- Upper cover of a low lifting robot; it must come off without removing the turntable. 200 a year.
- Datum: floor under the turntable's axis, nose toward −x.
- Turntable: 640 across, top at z 210.
- A ring supports the inner edge: top z 182, outer radius 328.
- Skirts below end at z 57.5 and follow y ±365, nose radius 489, tail radius 462.
- Wheels: radius 85, centred at x 0, z 85.
- A nose panel fills the front up to z 158, back to x −348 there and −324 at the seam. A tail panel stands inside the cover at x 424, y ±140, up to z 130; it is reached through an opening y ±125, up to z 124.
- M4 threads 8 mm above the seam: at x −274 on both sides, and 20° either side of the tail.
- Openings: two front corner lamps; a stop button's cup, 72 × 44, at −40°, z 150.
- A foot, 800 N, on the rear deck.

A cover almost a metre long at 200 a year suits vacuum forming: one tool, and the openings are routed afterwards. I take 5 mm ABS, which thins to about 3.4 mm as formed.

Forming asks for draft and soft edges. The sides lean 4.5°, the ends 2.5°, and the deck's creases are rounded. Round each wheel the wall flares, so that it stands steeper beside the 90 mm arch.

A dish is formed round the turntable and cut out at 644 mm. That leaves 2 mm all round, so the cover lifts straight off. The edge of the cut rests on the ring, which takes part of a foot's load. I estimate 30 MPa in the ABS under 800 N, to be tested.

The lower edge stops at z 58.5, 1 mm above the skirts. The nose opening is cut 0.5 mm larger than the panel's nominal outline. Four 5 mm holes give the M4 screws some play.

CAD program (FreeCAD, mm):

```python
"""Shell."""

import math
import FreeCAD as App
import Part
from FreeCAD import Vector

HALF_W, NOSE_R, TAIL_R = 365, 489, 462  # plan at the seam
NOSE_CORNER, TAIL_CORNER = 50, 40
SEAM = 58
DECK = 207
TOP = 210
GAP = 0.5  # half a panel gap
WALL = 3.4
END_DRAFT, SIDE_DRAFT, FLARE_DRAFT = 2.5, 4.5, 1.5
DISH_R, DISH_UNDER, DISH_FLAT_R = 323, 181, 250  # the dish that is formed round the turntable
SHELL_BORE = 644  # cut through the dish, so that the shell lifts off past the turntable
DISH_Z, BRIM = DISH_UNDER + WALL, 8
AXLE_Z, ARCH_R, FLARE_W = 85, 90, 17
BROW_Z = 165  # the nose falls to this height at the wall
NOSE_SLOPE = [(0, 0.75), (50, 0.56), (185, 0.52), (225, 0.42)]  # y and slope of the nose's facet, which meets the bonnet in a V
HOOD_FROM, HOOD_RUN, HOOD_DROP, WING_DROP = -290, 170, 26, 35  # the bonnet stands above the wings
SHOULDER = [(-490, 150, 140), (-440, 190, 148), (-360, 230, 162), (-290, 272, 177), (-210, 302, 187), (-95, 326, 194), (0, 333, 196), (160, 305, 197), (280, 265, 197), (470, 240, 195)]  # x, y of the upper crease, z of the shoulder
SHOULDER_EDGE, BROW_EDGE = 9, 6
SCOOP, SCOOP_FLOOR = [(-270, 0), (-150, 3), (0, 1.5), (172, 5), (190, 0)], 0.6  # x and depth of the scoop along each shoulder; where its floor lies between crease and wall
RIDGE = [(-462, 172, 0), (-440, 181, 2), (-390, 199, 5), (-350, 214, 3), (-320, 225, 0.7), (-295, 233, 0)]  # x, y and height of the bonnet's side ridges
FIN = [(-464, 0), (-440, 3), (-400, 5), (-365, 3), (-340, 0)]  # x and height of the centre fin
RIDGE_W, FIN_W = 20, 15  # the formed sheet rounds the creases
PATCHES = (30, 63, 90, 118, 163)  # angles at which the skin's patches meet
TAIL_DIP, TAIL_DIP_FROM, TAIL_DIP_Y, HUMP_Y = 6, 250, 205, 240  # the rear deck lies lower between two humps
TAIL_BROW_Z, HUMP_BROW_Z, TAIL_SLOPE = 185, 195, 0.4
FASCIA_TOP, FASCIA_END, FASCIA_END_TOP, FASCIA_CORNER = 158, -324, -348, 8
SLOT_Z1 = 150
LAMP = [(-421, 216), (-448, 218), (-383, 316), (-368, 312), (-303, 317), (-314, 303), (-358, 288)]  # in plan
LAMP_CORNER = 3.5
GATE_Y, GATE_Z, GATE_CORNER = 125, 124, 12  # the opening for the tail panel
BUTTON_SPOT = (-40, 150)  # angle and height of the stop button at the rear left corner
CUP_W = 72
CUP_H = 44
CUP_CORNER = 18
SHELL_SCREW_X, SHELL_SCREW_UP, SHELL_HOLE = -274, 8, 5  # up the wall from the seam
TAIL_SCREW_ANGLE = 20
PANEL_X = 424
X, Y, Z = Vector(1, 0, 0), Vector(0, 1, 0), Vector(0, 0, 1)


def polar(r, degrees):
    return r * math.cos(math.radians(degrees)), r * math.sin(math.radians(degrees))


def rounded(corners):
    """A flat face with an outline through (point, corner radius)."""
    path = []
    for (a, _), (p, radius), (b, _) in zip(corners[-1:] + corners[:-1], corners, corners[1:] + corners[:1]):
        if radius:
            to_a, to_b = (a - p).normalize(), (b - p).normalize()
            half = to_a.getAngle(to_b) / 2
            reach = radius / math.tan(half)
            middle = (to_a + to_b).normalize() * (radius / math.sin(half) - radius)
            path.append((p + to_a * reach, p + middle, p + to_b * reach))
        else:
            path.append((p,))
    edges = []
    for here, after in zip(path, path[1:] + path[:1]):
        if len(here) == 3:
            edges.append(Part.Arc(*here).toShape())
        edges.append(Part.makeLine(here[-1], after[0]))
    return Part.Face(Part.Wire(edges))


def ease(t):
    t = min(max(t, 0), 1)
    return t * t * (3 - 2 * t)


def ramp(t, knee):
    """0 below zero and t above it, with the knee blended."""
    return 0 if t <= -knee else t if t >= knee else (t + knee) ** 2 / (4 * knee)


def row(rows, x, column=1, knee=12):
    """A column of a table at x, with the knees blended."""
    rates = [0, *((b[column] - a[column]) / (b[0] - a[0]) for a, b in zip(rows, rows[1:])), 0]
    return rows[0][column] + sum((rates[k + 1] - rates[k]) * ramp(x - r[0], knee) for k, r in enumerate(rows))


def plan_radius(angle, z=SEAM):
    """How far the wall stands from the axis: an end arc, a corner and a flat side, each with its draft."""
    c, s = (abs(v) for v in polar(1, angle))
    end, corner = (NOSE_R, NOSE_CORNER) if polar(1, angle)[0] < 0 else (TAIL_R, TAIL_CORNER)
    end, side = end - (z - SEAM) * math.tan(math.radians(END_DRAFT)), HALF_W - (z - SEAM) * math.tan(math.radians(SIDE_DRAFT))
    cy = side - corner
    cx = math.sqrt((end - corner) ** 2 - cy**2)
    if s * cx <= c * cy:
        return end
    if c * side <= s * cx:
        return side / s
    along = c * cx + s * cy
    return along + math.sqrt(corner**2 - (c * cy - s * cx) ** 2)


def wall_radius(angle, z):
    """The wall with the flare round the wheel arch."""
    r = plan_radius(angle, z)
    x, y = polar(r, angle)
    flare = (z - SEAM) * (math.tan(math.radians(SIDE_DRAFT)) - math.tan(math.radians(FLARE_DRAFT)))
    return r + flare * ease((ARCH_R + FLARE_W - math.hypot(x, z - AXLE_Z)) / (FLARE_W + 3))


def roof(angle, r):
    """Height of the deck, with bonnet, shoulders, scoops, nose, tail and creases."""
    x, y = polar(r, angle)
    y, hump = abs(y), ease((abs(y) - TAIL_DIP_Y) / (HUMP_Y - TAIL_DIP_Y))
    off_ridge = (y - row(RIDGE, x)) / RIDGE_W
    z = DECK - (HOOD_DROP + (WING_DROP - HOOD_DROP) * ease(off_ridge)) * (max(HOOD_FROM - x, 0) / HOOD_RUN) ** 2
    crease, shoulder = row(SHOULDER, x, 1, 30), row(SHOULDER, x, 2, 30)
    down = ramp(y - crease, 4) / (HALF_W - 10 - crease)
    z -= (z - shoulder) * down + row(SCOOP, x, 1, 6) * (down - ramp(down - SCOOP_FLOOR, 0.12) / (1 - SCOOP_FLOOR)) / SCOOP_FLOOR
    z -= TAIL_DIP * (1 - hump) * ease((x - TAIL_DIP_FROM) / HOOD_RUN)
    if x < 0:
        bevel = BROW_Z + row(NOSE_SLOPE, y) * (NOSE_R - 3 - r)
    else:
        bevel = TAIL_BROW_Z + (HUMP_BROW_Z - TAIL_BROW_Z) * hump + TAIL_SLOPE * (TAIL_R - 3 - r)
    z -= ramp(z - bevel, 2.2)
    z += row(RIDGE, x, 2) * ease(1 - abs(off_ridge))
    return z + row(FIN, x) * ease(1 - y / FIN_W)


def blend(a, corner, b, count):
    """Points of an arc that rounds a corner from a to b."""
    weight = math.dist(a, b) / (math.dist(a, corner) + math.dist(corner, b))
    shares = [((1 - t) ** 2, 2 * weight * t * (1 - t), t * t) for t in (k / (count - 1) for k in range(count))]
    return [tuple((u * p + v * q + w * s) / (u + v + w) for p, q, s in zip(a, corner, b)) for u, v, w in shares]


def shell_profile(angle, hem):
    """Runs of (r, z) from the floor of the dish over the deck and down the wall to the height hem."""
    r, z = plan_radius(angle), DECK
    for _ in range(4):
        r = plan_radius(angle, z)
        z = roof(angle, r)
    edge = BROW_EDGE + (SHOULDER_EDGE - BROW_EDGE) * ease((polar(r, angle)[0] - FASCIA_END_TOP) / 100)  # the brow is crisper than the shoulders
    rim = DISH_R + 1.2
    deck = [(s, roof(angle, s)) for s in (rim + BRIM + (r - edge - rim - BRIM) * k / 17 for k in range(18))]
    wall = [(wall_radius(angle, h), h) for h in (z - edge + (hem - z + edge) * k / 17 for k in range(18))]
    lip = (rim, deck[0][1] + (deck[0][1] - roof(angle, rim + BRIM + 1)) * BRIM)
    cove = blend((DISH_R - 5, DISH_Z), (DISH_R, DISH_Z), (DISH_R + 0.2, DISH_Z + 5), 4)
    brim = blend((rim - 0.3, lip[1] - BRIM), lip, deck[0], 5)
    return [[(DISH_FLAT_R, DISH_Z), cove[0]], cove, [cove[-1], brim[0]], brim, deck, blend(deck[-1], (r, z), wall[0], 7), wall]


def sunk(net, depth):
    """A net of surface points moved inward along its normals."""
    flip = lambda section: [Vector(p.x, -p.y, p.z) for p in section]
    padded = [flip(net[1]), *net, flip(net[-2])]
    out = []
    for before, here, after in zip(padded, padded[1:], padded[2:]):
        ways = [(b - a).normalize() for a, b in zip(here, here[1:])]
        ways = [a + b for a, b in zip([ways[0], *ways], [*ways, ways[-1]])]
        out.append([p - way.cross(b - a).normalize() * depth for p, way, a, b in zip(here, ways, before, after)])
    return out


def shell_net(hem=SEAM - 5):
    """The right half of the skin as points, a section a degree from tail to nose and closer at the fin, and where its runs end."""
    angles = [*range(177), 176.5, *(177 + k / 3 for k in range(10))]
    profiles = [shell_profile(angle, hem) for angle in angles]
    net = [[Vector(*polar(r, angle), z) for r, z in [runs[0][0], *(p for run in runs for p in run[1:])]] for angle, runs in zip(angles, profiles)]
    knots = [0]
    for run in profiles[0]:
        knots.append(knots[-1] + len(run) - 1)
    return net, knots


def curves(points, knots):
    edges = []
    for a, b in zip(knots, knots[1:]):
        if b == a + 1:
            edges.append(Part.makeLine(points[a], points[b]))
        else:
            spline = Part.BSplineCurve()
            spline.interpolate(Points=points[a : b + 1], Parameters=[float(k) for k in range(b - a + 1)])
            edges.append(spline.toShape())
    return edges


def patched(sections, breaks):
    """A solid lofted through closed sections, in patches that meet at the breaks."""
    ends = [0, *breaks, len(sections) - 1]
    faces = [face for a, b in zip(ends, ends[1:]) for face in Part.makeLoft(sections[a : b + 1]).Faces]
    skin = Part.makeCompound([*faces, Part.Face(sections[0]), Part.Face(sections[-1])])
    skin.sewShape()
    return Part.makeSolid(skin)


def wall_sections(outer, inner, knots):
    return [Part.Wire([*curves(a, knots), Part.makeLine(a[-1], b[-1]), *curves(b[::-1], [knots[-1] - k for k in knots[::-1]]), Part.makeLine(b[0], a[0])]) for a, b in zip(outer, inner)]


def fascia_outline(grow, y):
    """Side view of the fascia, in the plane at y."""
    lean = (FASCIA_END - FASCIA_END_TOP) / (FASCIA_TOP - SEAM)
    return rounded([
        (Vector(-NOSE_R - 30, y, SEAM - 20), 0),
        (Vector(FASCIA_END + 20 * lean + grow, y, SEAM - 20), 0),
        (Vector(FASCIA_END_TOP + grow, y, FASCIA_TOP + grow), FASCIA_CORNER + grow),
        (Vector(-NOSE_R - 30, y, FASCIA_TOP + grow), 0),
    ])


def gate_outline(x):
    """The opening for the tail panel, in the plane at x."""
    return rounded([
        (Vector(x, -GATE_Y, SEAM - 20), 0),
        (Vector(x, GATE_Y, SEAM - 20), 0),
        (Vector(x, GATE_Y, GATE_Z), GATE_CORNER),
        (Vector(x, -GATE_Y, GATE_Z), GATE_CORNER),
    ])


def cup_outline(x, z):
    """The opening for a stop button's cup, upright in the plane at x and centred at height z."""
    return rounded([(Vector(x, u * CUP_W / 2, z + v * CUP_H / 2), CUP_CORNER) for u, v in ((-1, -1), (1, -1), (1, 1), (-1, 1))])


def lamp_outline(z):
    return rounded([(Vector(x, y, z), LAMP_CORNER) for x, y in LAMP])


def screw_seat(reach, draft):
    """Where a shell screw bears on a drafted wall that faces +x."""
    return App.Placement(Vector(reach, 0, SEAM), App.Rotation(Y, 90 - draft)) * App.Placement(Vector(-SHELL_SCREW_UP, 0, 0), App.Rotation())


# on the right half
SHELL_SCREWS = [
    App.Placement(Vector(SHELL_SCREW_X, 0, 0), App.Rotation(Z, 90)) * screw_seat(HALF_W, SIDE_DRAFT),
    App.Placement(Vector(0, 0, 0), App.Rotation(Z, TAIL_SCREW_ANGLE)) * screw_seat(TAIL_R, END_DRAFT),
]


def make_shell():
    outer, knots = shell_net()
    half = patched(wall_sections(outer, sunk(outer, WALL), knots), PATCHES)

    # lamp, wheel arch and screw holes, the same on both sides
    half = half.cut(lamp_outline(SLOT_Z1).extrude(Z * (TOP - SLOT_Z1)))
    arch = Part.makeCylinder(ARCH_R, 20)
    arch.Placement = App.Placement(Vector(0, HALF_W - 15, AXLE_Z), App.Rotation(-Z, -X, Y))  # its seam line points down, clear of the wall
    half = half.cut(arch)
    for seat in SHELL_SCREWS:
        hole = Part.makeCylinder(SHELL_HOLE / 2, 4 * WALL, Vector(0, 0, -2 * WALL))
        half = half.cut(hole.transformed(seat.toMatrix()))
    shell = half.fuse(half.mirror(Vector(0, 0, 0), Y))

    # openings across the middle
    reach = HALF_W + 20
    shell = shell.cut(fascia_outline(GAP, -reach).extrude(Y * (2 * reach)))
    shell = shell.cut(gate_outline(PANEL_X).extrude(X * TAIL_R))
    shell = shell.cut(Part.makeCylinder(SHELL_BORE / 2, TOP))

    # level lower edge
    size = NOSE_R + 20
    shell = shell.cut(Part.makeBox(2 * size, 2 * size, SEAM + GAP, Vector(-size, -size, 0)))

    # the opening for the stop button is cut level
    angle, z = BUTTON_SPOT
    cup = cup_outline(plan_radius(angle, z) - 3 * WALL, z).extrude(X * (6 * WALL))
    cup.rotate(Vector(0, 0, 0), Z, angle)
    return shell.cut(cup)


result = make_shell()
Part.show(result)
```
